In the connector that plugs into an electric car, five metal sockets sit in bores of a plastic nose. This part closes the bores from behind.

Datum: the nose's back face, on its axis; forward and up positive.
- Socket flanges end flush with the datum. Crimp barrels of 4 mm run on behind them at (16, 0), (-16, 0), (0, 0), (-8, 11.2) and (8, 11.2).
- Three bosses for 2.9 mm tapping screws: (8, -13.9), (-8, -13.9), (0, 17.5).
- The nose ends in a collar of 46 mm. The handle's front wall sits round it, and its inner face comes within 2.3 mm of the datum. That wall must not slip backward off the collar.
- Room: 30 mm radius, but 22.6 mm upward.
- A small resistor will be glued behind, below the middle barrel.
- Thrust on the sockets: 100 N in all.
- Mains voltage; warm contacts.
- 30,000 a year.

The part must insulate, stay stiff beside warm contacts and take the plugging thrust. I use flame-retardant nylon with 30% glass, injection moulded in a plain mould without slides.

The plate is 3 mm thick and 54 mm across. If all 100 N pressed on its middle, with 31.4 mm between the upper and lower screws, the moment would be 785 N·mm. Through the row of three barrel holes 40.8 mm of width is left, so the stress is 785 / (40.8 x 3² / 6) = 13 MPa, far below what this nylon bears.

The barrel holes are 4.4 mm: the barrels pass freely, and the flanges cannot follow. The back is left flat for the resistor.

A rim on the front, 2.24 mm high, surrounds the collar and stands behind the handle's front wall, so the same part stops nose and handle from parting. The top is cut flat at 22.4 mm to clear the handle. There the rim would run out into thin slivers, so it is left off over 20 mm.

CAD program (build123d, mm):

```python
"""Retaining plate."""

from build123d import *

DRAFT, CUT = 0.6, Mode.SUBTRACT
TAP_CLEAR = 3.2
POWER, EARTH, EMPTY, PILOTS = [(16, 0), (-16, 0)], [(0, 0)], [(8, -13.9), (-8, -13.9)], [(-8, 11.2), (8, 11.2)]  # L1, N; PE; L2, L3; CP, PP
FLANGE_R = 34.5
FLANGE_Z = (-35, -39)
COLLAR_D = 46
NOSE_BACK = -45.5
BARREL_D = 4
PLATE_T, PLATE_FLAT, PLATE_SCREWS = 3, 22.4, EMPTY + [(0, 17.5)]
FRONT_WALL = 4


def rise(outline, z0, z1, at=((0, 0),), draft=DRAFT, mode=Mode.ADD):
    """Drafted bosses, ribs or cored holes that narrow from z0 toward z1. outline: a face, a diameter, or (x size, y size[, radius])."""
    if not isinstance(outline, Face):
        with BuildSketch() as sketch:
            Circle(outline / 2) if not isinstance(outline, tuple) else RectangleRounded(*outline) if len(outline) > 2 else Rectangle(*outline)
        outline = sketch.face()
    outline = outline if outline.normal_at().Z > 0 else -outline
    solid = Solid.extrude_taper(outline, (0, 0, abs(z1 - z0)), draft) if draft else Solid.extrude(outline, (0, 0, abs(z1 - z0)))
    solid = solid if solid.center().Z * (z1 - z0) > 0 else solid.mirror(Plane.XY)
    add([Pos(x, y, z0) * solid for x, y in at], mode=mode)


def dee(radius, flat, corner=5.0):
    """The Type 2 outline: a circle with a flat at +y."""
    with BuildSketch() as sketch:
        Circle(radius)
        split(bisect_by=Plane.XZ.offset(-flat))
        fillet([v for v in sketch.vertices() if v.Y > flat - 0.01], corner)
    return sketch.face()


with BuildPart() as plate:
    rise(COLLAR_D + 4.6, 0, FLANGE_Z[1] - FRONT_WALL - 0.26 - NOSE_BACK)
    rise(COLLAR_D + 0.3, 3, 0, mode=CUT)
    rise((20, 10), 3, 0, [(0, PLATE_FLAT)], mode=CUT)
    rise(COLLAR_D + 8, 0, -PLATE_T)
    rise(dee(FLANGE_R, PLATE_FLAT), -PLATE_T, 3, draft=0, mode=Mode.INTERSECT)
    rise(BARREL_D + 0.4, 0, -PLATE_T, POWER + EARTH + PILOTS, draft=0, mode=CUT)
    rise(TAP_CLEAR, 0, -PLATE_T, PLATE_SCREWS, draft=0, mode=CUT)

result = plate.part
```
